Design the support for a 19-inch unit in a machine cabinet: the heaviest weighs 35 kg, is 440 mm wide and 600 mm deep, and slides in from the front. Four upright 16 mm square posts stand with their inner faces 449 mm apart and their centres 607 mm apart front to rear; M5 screws come through them from outside, 18 mm below the surface that the unit rests on, and only 33 mm is free below that surface. The cabinet is dry and fan cooled, and 400 supports are needed a year.

The unit needs a smooth surface to slide on and stiffness from front to rear, within 33 mm of height. One sheet gives both: 2 mm galvanised steel, laser cut, with a 30 mm lip bent down along each side. The zinc saves painting in a dry cabinet.

Each lip carries half of 343 N over 607 mm, so the moment is 172 × 0.607 / 8 = 13 N m. Even a lip counted alone, 2 x 30 mm, sees only 43 MPa.

The shelf is 448.4 mm wide, which leaves 0.3 mm at each post; the lips spring out to the posts as the screws are tightened. It is 623 mm long and so spans the full depth of both posts. Each lip has two 6.4 mm holes for pressed-in M5 nuts, because nobody can reach behind the lip with a spanner once the shelf is in.

The part in FreeCAD (millimetres):

```python
"""Shelf. The unit rests on z = 0; y runs rearward from the cabinet's front face, which is 193 ahead of the front posts' centres."""

import math
import FreeCAD as App
import Part
from FreeCAD import Vector

X = Vector(1, 0, 0)
CLINCH = {3: (4.2, 6.3, 1.5), 4: (5.4, 7.9, 2), 5: (6.4, 8.7, 2), 6: (8.7, 11, 4)}  # hole, body, height
RACK_X = 232.5
RACK_BAR = 16
RACK_Y = (193, 800)
SHELF_T = 2  # also the inside radius of its bends
SHELF_LIP = 30
SHELF_SCREW = 18
SHELF_HALF = RACK_X - RACK_BAR / 2 - 0.3

half, fold = SHELF_HALF, 2 * SHELF_T
y0, y1 = RACK_Y[0] - RACK_BAR / 2, RACK_Y[1] + RACK_BAR / 2


def line(xa, za, xb, zb):
    return Part.LineSegment(Vector(xa, y0, za), Vector(xb, y0, zb)).toShape()


def bend(side, r):
    """Quarter arc of radius r between a lip and the shelf's top."""
    x, z, d = side * (half - fold), -fold, r * math.sqrt(0.5)
    return Part.Arc(
        Vector(x + side * r, y0, z),
        Vector(x + side * d, y0, z + d),
        Vector(x, y0, z + r),
    ).toShape()


inner = half - SHELF_T
section = Part.Wire([
    line(-half, -SHELF_LIP, -half, -fold),
    bend(-1, fold),
    line(fold - half, 0, half - fold, 0),
    bend(1, fold),
    line(half, -fold, half, -SHELF_LIP),
    line(half, -SHELF_LIP, inner, -SHELF_LIP),
    line(inner, -SHELF_LIP, inner, -fold),
    bend(1, SHELF_T),
    line(half - fold, -SHELF_T, fold - half, -SHELF_T),
    bend(-1, SHELF_T),
    line(-inner, -fold, -inner, -SHELF_LIP),
    line(-inner, -SHELF_LIP, -half, -SHELF_LIP),
])
shelf = Part.Face(section).extrude(Vector(0, y1 - y0, 0))

for y in RACK_Y:
    shelf = shelf.cut(Part.makeCylinder(CLINCH[5][0] / 2, 2 * half, Vector(-half, y, -SHELF_SCREW), X))

result = shelf
Part.show(result)
```
